A folding antenna mast of about 50 g, 160 mm tall, stands on a drone's 2 mm top plate at a place where a battery slides only 0.7 mm beneath, so no nut or screw head may project below the plate. This part joins the mast's plastic foot to the plate: from the mast's centre, along the folding direction, the plate has countersunk M3 holes from below at -3 and 20 mm, and the foot, whose sole is 3 mm thick and reaches from -15.5 to 29.5 mm, has M3 holes at -10 and 10 mm. It lives outdoors in dry weather, and 3,000 are needed a year.

With no room for nuts under the plate, the threads have to be above it. The riser is therefore a tapped bar: two countersunk screws come up through the plate, flush below, and two more come down through the foot.

Aluminium 6061-T6 holds M3 threads that are undone for repairs. At 6 mm thick, an M3 x 6 screw has about 4 mm of thread after the plate, and an M3 x 8 has 5 mm after the foot, without reaching the plate. All four holes lie on one line, the closest 7 mm apart, so a bar 12 mm wide is enough. It is 45 mm long with 3 mm corners, to support the sole over its full length. A flat outline like this needs no tooling: it is laser-cut, then drilled and tapped in a jig.

The part in CadQuery (millimetres):

```python
"""Mast riser."""

import cadquery as cq

INNER_BOSS = (112, 10)
RISER = 6
FOOT_HALF = 6

RISER_SCREWS = [(-3, 0), (20, 0)]
FOOT_SCREWS = [(-INNER_BOSS[1], 0), (INNER_BOSS[1], 0)]
REST_X = 26  # where the folded knuckle lies
RISER_SIZE = (-15.5, REST_X + 3.5, -FOOT_HALF, FOOT_HALF, 3)

x0, x1, y0, y1, r = RISER_SIZE
screw_holes = cq.Workplane("XY").pushPoints([*FOOT_SCREWS, *RISER_SCREWS]).circle(3 / 2).extrude(RISER)

riser = (
    cq.Workplane("XY", origin=(x0, y0, 0))
    .box(x1 - x0, y1 - y0, RISER, centered=False)
    .edges("|Z")
    .fillet(r)
    .cut(screw_holes)
)

result = riser
```
